- Left half of a prosthetic shin's frame. Ten a year, plus ten mirrored.
- Datum: knee axis at the inner face; (y back, z up), mm.
- Knee bearing: 32 × 13, pressed in from inside. Encoder face 15 out, pilot 25 × 1; two M2.5 on a 39 circle at 140° and 320°.
- Stop pin: 10 end, 9.5 deep, at (−25.1,6.7); M5 from outside.
- Yoke: 10 pegs, 4 long, at (−20,−166), (12,−187); M5 at (−14,−187), (−1,−187), (−7,−164).
- Trunnion: 10, head 14 × 1.5, at (16,−170); M5 keeper at (6.9,−164.8).
- Board: 9 out; M3 at (±24,−49), (±24,−117).
- Covers: M3 at (−12,23), (25,0), (±23,−127).
- Battery cradle: M3 at (0.5,−58), (0.5,−100). Guard: M2.5 into the front edge, y −34.1, z −55.5 and −99.5.
- Wires: 28 × 20 opening at (−8,−142).
- Mirrored plate only: resistor, M3 at (24,−143).
- Loads: 55 Nm bending, 2.1 kN at the stop, 2.3 kN at the trunnion.

The bearing, stop, peg and trunnion seats must line up with the opposite plate. I mill the plate from 7075-T6 and cut all the inside seats in one set-up, then turn it over for bosses and screw holes. The guard's two threads take a third set-up, with the front edge up.

The web is 5 mm thick. At the wire opening, the most cut-away section above the yoke, 55 Nm gives about 30 MPa, so three pockets can take 3 mm off the inside between the screws.

Thickness is added only where a seat needs it. At the knee the plate grows to 15 mm: the 13 mm bearing goes in from inside against a 2 mm lip, and the encoder screws to the outer face. The same boss runs forward over the stop pin, leaving 5.5 mm under its seat for a countersunk M5. Four small bosses lift the board to 9 mm.

Yoke and cradle screws are countersunk. The resistor's hole is cut in both hands, so that one is a plain mirror of the other.

The part in build123d (millimetres):

```python
"""Side plate left. The knee axis runs along x; the inner face lies at x = 29, and the outside faces +x."""

import math
from build123d import *

PITCH = {2.5: 0.45, 3: 0.5, 4: 0.7, 5: 0.8, 6: 1, 8: 1.25, 10: 1.5}
CLEAR = {2.5: 2.9, 3: 3.4, 4: 4.5, 5: 5.5, 6: 6.6}
SINK = 2.24  # ISO 10642 head, in diameters
LEAD_IN = 0.4
STOP_R = 26
STOP_ANGLE = 165
STOP_END_D = 10
STOP_SEAT = 9.5
STOP_SCREW = 5
STOP_AT = tuple(STOP_R * f(math.radians(STOP_ANGLE)) for f in (math.cos, math.sin))
PLATE_X, PLATE_T, BOSS_T, KNEE_BOSS_T, PLATE_R, BOSS_D, STOP_BOSS_R = 29, 5, 9, 15, 30, 40, 9
KNEE_BEARING, KNEE_SEAT, SEAT_WINDOW = (15, 32, 13), 31.98, 25  # 3002, pressed in; toe-off against the stop puts 2.2 kN on one
KNEE_ENCODER_PCD, ENCODER_EAR_R, ENCODER_TAP = 39, 3, 7.5
TRUNNION_Y, TRUNNION_Z = TRUNNION_AT = (16, -170)
TRUNNION_D = 10
TRUNNION_HEAD_D = 14
TRUNNION_HEAD = 1.5
KEEPER_R, KEEPER_ANGLE = 10.5, 150  # a screw whose head laps the trunnion's flange
YOKE_PEGS = [(-20, -166), (12, -187)]
PEG_D = 10
YOKE_SCREWS = [(-14, -187), (-1, -187), (-7, -164)]
PLATE_FOOT = [(*YOKE_PEGS[0], 10), (*YOKE_SCREWS[0], 9), (*YOKE_PEGS[1], 9)]
POCKETS, POCKET_W, POCKET_DEPTH, POCKET_R = [(-26, -52), (-64, -94), (-106, -122)], 34, 3, 6
WINDOW_AT = (-8, -142)
WINDOW = (28, 20)
CUFF_SCREWS, SHELL_SCREW_Y, SHELL_SCREW_Z = [(-12, 23), (25, 0)], 23, -127
BOARD_Z = -83
BOARD_HOLES = (48, 68)
BOARD_BOSS_D = 7
RESISTOR_AT = (24, -143)
CELL_D, PACK_H, PACK_Y, PACK_Z = 18.5, 67, -22.5, -111
CRADLE_POST = 9
CRADLE_SCREW_Z = (-58, -100)
CRADLE_Y = PACK_Y + CELL_D + CRADLE_POST / 2
SHIELD_H = 70
SHIELD_PITCH = 44
SHIELD_TAP = 7.5
PLATE_FRONT, SHIELD_Z = STOP_AT[0] - STOP_BOSS_R, PACK_Z + PACK_H / 2


def belted(*circles):
    """The face inside a band stretched round circles (u, v, radius), listed anticlockwise."""
    normals = []
    for (u0, v0, r0), (u1, v1, r1) in zip(circles, circles[1:] + circles[:1]):
        normals.append(math.atan2(v1 - v0, u1 - u0) - math.acos((r0 - r1) / math.hypot(u1 - u0, v1 - v0)))
    on = lambda c, a: (c[0] + c[2] * math.cos(a), c[1] + c[2] * math.sin(a))
    edges = []
    for k, circle in enumerate(circles):
        arrive, leave = normals[k - 1], normals[k]
        edges.append(Edge.make_three_point_arc(on(circle, arrive), on(circle, arrive + (leave - arrive) % math.tau / 2), on(circle, leave)))
        edges.append(Edge.make_line(on(circle, leave), on(circles[(k + 1) % len(circles)], leave)))
    return Face(Wire(edges))


def turned(*points):
    """The half section through points (radius, z), for a revolve about Z."""
    return Face(Wire.make_polygon([(r, 0, z) for r, z in points]))


def facing(point, way):
    return Plane(point, z_dir=way).location


def ring(pcd, count, start=45):
    return [(pcd / 2 * math.cos(a), pcd / 2 * math.sin(a)) for a in (math.radians(start + 360 * k / count) for k in range(count))]


def corners(u, v):
    return [(u / 2, v / 2), (-u / 2, v / 2), (-u / 2, -v / 2), (u / 2, -v / 2)]


def tap_drill(d):
    return round(d - PITCH[d], 2 if d < 3 else 1)


def tap_reserve(d):
    return round(3 * PITCH[d], 1)


class Bore(BasePartObject):
    """A hole from the workplane down, with a lead-in at its mouth; sink gives a wider cone."""

    def __init__(self, d, depth, sink=None):
        lead = (sink - d) / 2 if sink else LEAD_IN
        super().__init__(Solid.revolve(turned((0, 0), (d / 2 + lead, 0), (d / 2, -lead), (d / 2, -depth), (0, -depth)), 360, Axis.Z), mode=Mode.SUBTRACT)


class Tapped(BasePartObject):
    """A blind metric thread from the workplane down, drilled three pitches deeper."""

    def __init__(self, d, depth):
        core, floor = tap_drill(d) / 2, -depth - tap_reserve(d)
        super().__init__(Solid.revolve(turned((0, 0), (d / 2, 0), (d / 2, -depth), (core, -depth), (core, floor), (0, floor)), 360, Axis.Z), mode=Mode.SUBTRACT)


class Round(BasePartObject):
    """A cylinder of diameter d from z0 to z1."""

    def __init__(self, d, z0, z1, mode=Mode.ADD):
        super().__init__(Solid.make_cylinder(d / 2, z1 - z0, Plane.XY.offset(z0)), mode=mode)


TRUNNION_X, TRUNNION_RECESS = PLATE_X + PLATE_T - TRUNNION_HEAD, TRUNNION_HEAD_D + 0.2
TRUNNION_EAR = (*TRUNNION_AT, PLATE_R - TRUNNION_Y)
KEEPER_AT = tuple(a + b for a, b in zip(TRUNNION_AT, ring(2 * KEEPER_R, 1, KEEPER_ANGLE)[0]))
BOARD_SCREWS = [(y, BOARD_Z + z) for y, z in corners(*BOARD_HOLES)]
KNEE_ENCODER_SCREWS = ring(KNEE_ENCODER_PCD, 2, 140)
SHELL_SCREWS = [(way * SHELL_SCREW_Y, SHELL_SCREW_Z) for way in (-1, 1)]
CRADLE_SCREWS = [(CRADLE_Y, z) for z in CRADLE_SCREW_Z]
SHIELD_SCREWS = [(x, SHIELD_Z + z) for x, z in corners(2 * PLATE_X + PLATE_T, SHIELD_PITCH)]

inside, outside, top = (Plane.YZ.offset(PLATE_X + t) for t in (0, PLATE_T, KNEE_BOSS_T))
seat, ear = (0, 0, BOSS_D / 2), (*KNEE_ENCODER_SCREWS[1], ENCODER_EAR_R)
with BuildPart() as plate:
    extrude(inside * belted((0, 0, PLATE_R), (*STOP_AT, STOP_BOSS_R), (STOP_AT[0], SHIELD_Z - SHIELD_H / 2, STOP_BOSS_R), *PLATE_FOOT, TRUNNION_EAR), PLATE_T, dir=(1, 0, 0))
    extrude(outside * belted(seat, (*STOP_AT, STOP_BOSS_R - 1), seat, ear), KNEE_BOSS_T - PLATE_T, dir=(1, 0, 0))
    with BuildSketch(outside):
        with Locations(*BOARD_SCREWS):
            Circle(BOARD_BOSS_D / 2)
    extrude(amount=BOSS_T - PLATE_T)
    with BuildSketch(inside):
        for upper, lower in POCKETS:
            with Locations((0, (upper + lower) / 2)):
                RectangleRounded(POCKET_W, upper - lower, POCKET_R)
    extrude(amount=POCKET_DEPTH, mode=Mode.SUBTRACT)
    with BuildSketch(inside):
        Circle(SEAT_WINDOW / 2)
        with Locations(WINDOW_AT):
            RectangleRounded(*WINDOW, POCKET_R)
        with Locations(*BOARD_SCREWS, *CUFF_SCREWS, *SHELL_SCREWS, RESISTOR_AT):
            Circle(3 / 2)
        with Locations(KEEPER_AT):
            Circle(CLEAR[5] / 2)
    extrude(amount=KNEE_BOSS_T, mode=Mode.SUBTRACT)
    with Locations(facing((PLATE_X, 0, 0), (-1, 0, 0))):
        Bore(KNEE_SEAT, KNEE_BEARING[2])
    with Locations(facing((PLATE_X, *STOP_AT), (-1, 0, 0))):
        Bore(STOP_END_D, STOP_SEAT)
    with Locations(top):
        with Locations(STOP_AT):
            Bore(CLEAR[STOP_SCREW], KNEE_BOSS_T, sink=SINK * STOP_SCREW)
        with Locations(*KNEE_ENCODER_SCREWS):
            Tapped(2.5, ENCODER_TAP)
    with Locations(*[facing((x, PLATE_FRONT, z), (0, -1, 0)) for x, z in SHIELD_SCREWS if x > 0]):
        Tapped(2.5, SHIELD_TAP)
    with Locations(*[facing((PLATE_X, y, z), (-1, 0, 0)) for y, z in YOKE_PEGS]):
        Bore(PEG_D, PLATE_T)
    with Locations(facing((TRUNNION_X, *TRUNNION_AT), (1, 0, 0))):
        Round(TRUNNION_RECESS, 0, TRUNNION_HEAD, mode=Mode.SUBTRACT)
        Bore(TRUNNION_D, PLATE_T)
    with Locations(outside):
        with Locations(*YOKE_SCREWS):
            Bore(CLEAR[5], PLATE_T, sink=SINK * 5)
        with Locations(*CRADLE_SCREWS):
            Bore(CLEAR[3], PLATE_T, sink=SINK * 3)

result = plate.part
```
